In a small quadcopter, a lithium pouch cell of 16 x 22 x 6 mm and 3.4 g lies loose on a flat bed. Something must hold it down without hurting the pouch. The flat underside of a circuit board is 3.0 mm above the cell's top face and parallel to it, and the board is lifted out when the cell is changed. The worst push comes from an upside-down landing at ten times the weight, which is 0.33 N from the cell. With age the pouch may swell by a tenth of its thickness, 0.6 mm, and it must still have room. 200,000 are needed a year.

The gap is 3.0 mm when the cell is new and 2.4 when it has swollen, so the part has to be a soft spring. I use self-adhesive foam, 4 mm thick. It is squeezed by 25% at first and by 40% at the end, and it keeps pressing throughout.

A piece of 8 x 10 mm has 79 mm². To hold 0.33 N it needs only 4 kPa, which soft foam gives at that squeeze. It covers less than a quarter of the cell's face, so the rest of the pouch can swell freely.

The adhesive side goes on the board, so the pad lifts away with it and the cell stays free. A plain rectangle with 1 mm corners is blanked from strip on a steel-rule die.

The part in CadQuery (millimetres):

```python
"""Cell pad."""

import cadquery as cq

PAD_WIDTH, PAD_LENGTH, PAD_THICKNESS, PAD_CORNER = 8, 10, 4, 1

result = (
    cq.Workplane("XY")
    .rect(PAD_WIDTH, PAD_LENGTH)
    .extrude(PAD_THICKNESS)
    .edges("|Z")
    .fillet(PAD_CORNER)
)
```
